A sweeping brush on a floor robot is driven through a small gear case, and this piece closes the case and carries the motor on top. Measure from the motor's axis, with z = 0 at the case's rim and x toward the brush. The case is an outline round circles of 29, 37.2 and 30.2 mm at x = 0, 34.2 and 51, with 1.8 mm walls. Its lugs, for 2.9 mm tapping screws, lie at (70.5, 0) and (11, ±20.5). Gear pins of 2 mm at x = 15 and 34.2 end at z = 1.9. The brush gear at x = 51 has its top at z = -4.8 and must not climb. A gear 32 mm across at x = 34.2 turns just under the rim, with a gate stub on its hub at radius 3.7. The motor has a 6.4 mm boss and two M3 holes 17 mm apart. A circuit board lies at z = 25.3 and needs backing near (24, 0) when plugs go in, at about 30 N. Dusty surroundings; 120,000 a year.

The motor's pinion must meet the first gear at the right distance, so the gear pins themselves set this cover. The pin at x = 15 enters a round hole of 2.03 mm. The other enters a slot with 0.25 mm of room each way, which resists turning but forgives scatter in the pins' spacing. Lips 1.5 mm deep at both ends then slide in beside the case's walls.

It is a flat ABS moulding 2 mm thick, with three screw ears. A part-ring reaches down to 0.2 mm above the brush gear and holds it in mesh. It stands only on the far side of the axis, because the neighbouring gear's teeth sweep to within 1 mm of that axis. A groove 0.5 mm deep clears the gate stub.

A cross-shaped post rises to the board. Its 14 mm² at the tip carry a 30 N push at 2.1 MPa, and a cross has no thick core to sink.

The model, in CadQuery:

```python
"""Side gear cover. The case's rim, z = 0 in the brief, lies at z = 12.5 here; BOARD_Z and SIDE_Z are heights above the floor under the robot."""

import math
import cadquery as cq

DRAFT = 0.6
CLEAR = 3.2
EAR_WIDE = 7.4
BOARD_Z = 55
CASE_DEEP = 12.5
STAGES = [(0.5, 12, 48), (0.6, 12, 52), (0.8, 12, 42)]
BRUSH_TEETH = 30
GEAR_A, GEAR_B = (sum(m * (a + b) / 2 for m, a, b in STAGES[:n]) for n in (1, 2))
SIDE_Z = 17.2
BRUSH_X = GEAR_B + STAGES[2][0] * (STAGES[2][1] + BRUSH_TEETH) / 2
SIDE_SCREWS = [(BRUSH_X + 19.5, 0), (11, 20.5), (11, -20.5)]


def polar(r, angle, at=(0, 0)):
    return at[0] + r * math.cos(math.radians(angle)), at[1] + r * math.sin(math.radians(angle))


def level(z):
    return cq.Workplane("XY", origin=(0, 0, z))


def hull(plane, *circles):
    """The outline of a band drawn round circles (diameter, centre), which are listed anticlockwise."""
    ways = [
        math.degrees(math.atan2(q[1] - p[1], q[0] - p[0]) - math.acos((d - e) / 2 / math.dist(p, q)))
        for (d, p), (e, q) in zip(circles, circles[1:] + circles[:1])
    ]
    for k, (d, p) in enumerate(circles):
        start, turn = ways[k - 1], (ways[k] - ways[k - 1]) % 360
        first, middle, last = [polar(d / 2, start + turn * t, p) for t in (0, 0.5, 1)]
        plane = plane.lineTo(*first) if k else plane.moveTo(*first)
        plane = plane.threePointArc(middle, last)
    return plane.close()


GEAR_PINS, PIN_HOLE, PIN_FLOAT = [(GEAR_A, 0), (GEAR_B, 0)], 2.03, 0.25
GATE_R = 3.7
GATE_ROOM = 0.5


def side_plan(inset=0):
    return hull(
        level(CASE_DEEP),
        (29 - 2 * inset, (0, 0)),
        (37.2 - 2 * inset, (GEAR_B, 0)),
        (30.2 - 2 * inset, (BRUSH_X, 0)),
        (37.2 - 2 * inset, (GEAR_B, 0)),
    )


cover = side_plan().extrude(2)

# Lugs (root, screw)
for x, y in SIDE_SCREWS:
    root = (min(x, BRUSH_X + 14), math.copysign(min(abs(y), 15), y))
    ear = (
        level(CASE_DEEP)
        .center((root[0] + x) / 2, (root[1] + y) / 2)
        .slot2D(math.dist(root, (x, y)) + EAR_WIDE, EAR_WIDE, 90 if y else 0)
        .extrude(2)
    )
    cover = cover.union(ear)

lip = (
    side_plan(2)
    .extrude(-1.5)
    .cut(side_plan(3.1).extrude(-1.5))
    .cut(level(CASE_DEEP).center((BRUSH_X + 9) / 2, 0).rect(BRUSH_X - 3, 60).extrude(-1.5))
)
cover = cover.union(lip)

# holds the last gear down
brush = (BRUSH_X, 0)
keeper = (
    level(CASE_DEEP)
    .moveTo(*polar(4.6, -70, brush))
    .threePointArc(polar(4.6, 0, brush), polar(4.6, 70, brush))
    .lineTo(*polar(2.6, 70, brush))
    .threePointArc(polar(2.6, 0, brush), polar(2.6, -70, brush))
    .close()
    .extrude(7.9 - CASE_DEEP, taper=DRAFT)
)
cover = cover.union(keeper)

# backs the main board where plugs are pushed in
for w, h in [(6, 2), (2, 6)]:
    rib = level(CASE_DEEP + 2).center(24, 0).rect(w, h).extrude(BOARD_Z - SIDE_Z - CASE_DEEP - 2, taper=DRAFT)
    cover = cover.union(rib)

cover = cover.cut(level(CASE_DEEP).circle(6.45 / 2).extrude(2))
cover = cover.cut(level(CASE_DEEP).pushPoints([(0, 8.5), (0, -8.5)] + SIDE_SCREWS).circle(CLEAR / 2).extrude(2))

# A cover is set by a round hole on the first gear pin. A slot holds the second against the teeth's force, and lets it lie a little nearer or further off.
cover = cover.cut(level(CASE_DEEP).pushPoints(GEAR_PINS[:1]).circle(PIN_HOLE / 2).extrude(2))
cover = cover.cut(level(CASE_DEEP).pushPoints(GEAR_PINS[1:]).slot2D(PIN_HOLE + 2 * PIN_FLOAT, PIN_HOLE).extrude(2))
gate_groove = level(CASE_DEEP).center(*GEAR_PINS[1]).circle(GATE_R + 1.1).circle(GATE_R - 1.1).extrude(GATE_ROOM)
cover = cover.cut(gate_groove)

result = cover
```
